This piece turns the piston's stroke into jaw travel in an air gripper. Datum: gripper axis at the body's jaw-side face, z towards the piston, jaws shut, mm.

It moves 5 mm towards z 0, between a roof at z 11.9 and a plate at z 0. Each jaw has a sloping T-slot. From a line through x ±5, z 11.65, leaning inward 1 in 2.5 towards the plate, the slot runs 2.7 to 5.4 square outward, 7.3 wide. Its neck, 3.8 wide, runs from 0.3 to 2.7; inward of that the jaw is open 7.3 wide. The jaws' inner ends are 4 apart. Two upright body ways are 3.5 wide, 21 across, corner radii 1.5.

Above, it passes an O-ring 6.5 x 1.5 and a 6.5 guide at z 14.5–17.5, and ends in the piston's 6.5 seat at z 25.7, where an M3 screw enters 5.7.

Piston force: 304 N down, 278 N up to grip; 533 N sideways if one finger grips alone. 2,000 a year.

Stem, wings and ears slide under load, so the piece is 16MnCr5, case-hardened, then ground on stem, wings and ears. The stem is turned and the head milled from the same bar, which avoids a joint between them.

The room is 11.9 mm high and the stroke takes 5. A head of 6.4 mm leaves 0.25 mm at each end.

Two wings, 2.67 mm thick and 7 mm wide, hang on a 3.5 mm web. Their outer faces push the jaws apart and their inner faces pull them together. The gap behind each wing is 2.7 mm, enough for a small grinding wheel.

Ears 3.45 mm thick pass between the jaws and take side load in the ways. They span 18 mm, so their ends stop where the ways' corner radii begin.

The stem is 6.47 mm across and 14.05 mm long. Its end tapers at 15 degrees to spare the O-ring, and has an M3 thread 6.5 mm deep.

The model, in CadQuery:

```python
"""Wedge hook; its origin is the root of the stem, at the brief's z 11.65 with the jaws shut."""

from math import atan, cos, degrees, radians, sin, tan
import cadquery as cq

M2, M3, M4, M5 = 2, 3, 4, 5
PITCH = {M2: 0.4, M3: 0.5, M4: 0.7, M5: 0.8}
TAP_DRILL = {d: d - pitch for d, pitch in PITCH.items()}
MOUTH = 0.25  # chamfer of a hole's mouth
EDGE = 0.3  # broken edges and lead-ins
SEAL_LEAD, LEAD_ANGLE = 0.3, 15  # lead-in of the bore and of the stem for their seals
LEAD_LENGTH = SEAL_LEAD / tan(radians(LEAD_ANGLE))
JAW_STROKE = 2
PISTON_STROKE = 5
RATIO = JAW_STROKE / PISTON_STROKE
SLOPE = degrees(atan(RATIO))  # of the wedge, from the piston's axis
ROOF_Z = 11.9
WAY_WIDTH = 3.5
FLOOR_Z = 16.5
STEM_D = 6.5
BUSH_ROOM_DEPTH = 1.2
STEM_SEAT_Z = BUSH_ROOM_DEPTH + 3  # floor of an unbroken H7 seat
WEDGE_WIDTH, WEDGE_HEIGHT = 7, 6.4  # 0.25 clear of roof and guard plate at the stops
CORE_LENGTH, WEB_WIDTH = 10, 3.5
HOOK_GAP, WING_THICK = 2.7, 2.7  # square to the slope, with room for the grinding wheel
WING_PLAY = 0.03
STEM_PLAY = 0.03
EAR_PLAY = 0.05
EAR_THICK, EAR_SPAN = WAY_WIDTH - EAR_PLAY, 18  # two ears pass between the jaws and slide in the housing's ways
HOOK_LEAD = 0.5  # lead-in of wings, ears and the jaws' slots
WEDGE_Z = (ROOF_Z + PISTON_STROKE + WEDGE_HEIGHT) / 2  # with the jaws shut
STEM_LENGTH = FLOOR_Z + PISTON_STROKE + STEM_SEAT_Z - WEDGE_Z
STEM_THREAD = 6.5


def mirrored(half):
    """A closed outline from its half on +x."""
    return half + [(-x, y) for x, y in reversed(half)]


def on_slope(out, down, origin=(CORE_LENGTH / 2, 0)):
    """The (x, z) that lies so far out from the flank of the wedge's core, and so far down along it."""
    a = radians(SLOPE)
    return origin[0] + out * cos(a) - down * sin(a), origin[1] - out * sin(a) - down * cos(a)


def slope_x(out, z, origin):
    """Where a face that lies so far out from the core's flank passes the height z."""
    return origin[0] + out / cos(radians(SLOPE)) + (z - origin[1]) * RATIO


HOOK_FACE, PUSH_FACE = HOOK_GAP + WING_PLAY / 2, HOOK_GAP + WING_THICK - WING_PLAY / 2
WING_TOP = -HOOK_FACE * RATIO
WEDGE_FLANK = [
    (slope_x(PUSH_FACE, -WEDGE_HEIGHT, (CORE_LENGTH / 2, 0)), -WEDGE_HEIGHT),
    on_slope(PUSH_FACE, WING_TOP + HOOK_LEAD),
    on_slope(PUSH_FACE - HOOK_LEAD, WING_TOP),
    on_slope(HOOK_FACE, WING_TOP),
]
WING_OUTLINE = [
    *WEDGE_FLANK[:-1],
    on_slope(HOOK_FACE + HOOK_LEAD, WING_TOP),
    on_slope(HOOK_FACE, WING_TOP + HOOK_LEAD),
    (slope_x(HOOK_FACE, -WEDGE_HEIGHT, (CORE_LENGTH / 2, 0)), -WEDGE_HEIGHT),
]
EAR_FLANK = [(EAR_THICK / 2, -WEDGE_HEIGHT), (EAR_THICK / 2, -HOOK_LEAD), (EAR_THICK / 2 - HOOK_LEAD, 0)]


def drilled_depth(d, thread):
    """A blind thread's hole goes two pitches further."""
    return thread + 2 * PITCH[d]


def tapped_hole(d, thread):
    """What drill, tap and countersink take out below z = 0."""
    drill, drilled = TAP_DRILL[d] / 2, drilled_depth(d, thread)
    return (
        cq.Workplane("XZ")
        .polyline([
            (0, 0),
            (d / 2 + MOUTH, 0),
            (d / 2, -MOUTH),
            (d / 2, -thread),
            (drill, -thread),
            (drill, -drilled),
            (0, -drilled),
        ])
        .close()
        .revolve(360, (0, 0, 0), (0, 1, 0))
    )


def prism(outline, width):
    """An outline in x and z, extruded to a width centred on y = 0."""
    return cq.Workplane("XZ").polyline(outline).close().extrude(width / 2, both=True)


# Two wings; their chamfered edges clear the corners of the jaws' slots
wing = prism(WING_OUTLINE, WEDGE_WIDTH).faces("|Y").edges("not |X").chamfer(EDGE)
wedge = wing.union(wing.mirror("YZ"))

# Web, core and ears
core = mirrored([(CORE_LENGTH / 2 - WEDGE_HEIGHT * RATIO, -WEDGE_HEIGHT), (CORE_LENGTH / 2, 0)])
wedge = (
    wedge.union(prism(mirrored(WEDGE_FLANK), WEB_WIDTH))
    .union(prism(core, WEDGE_WIDTH))
    .union(prism(mirrored(EAR_FLANK), EAR_SPAN))
)

# Stem, with a lead-in for its seal
stem = (STEM_D - STEM_PLAY) / 2
wedge = wedge.union(
    cq.Workplane("XZ")
    .polyline([
        (0, 0),
        (stem, 0),
        (stem, STEM_LENGTH - LEAD_LENGTH),
        (stem - SEAL_LEAD, STEM_LENGTH),
        (0, STEM_LENGTH),
    ])
    .close()
    .revolve(360, (0, 0, 0), (0, 1, 0))
).cut(tapped_hole(M3, STEM_THREAD).translate((0, 0, STEM_LENGTH)))

result = wedge
```
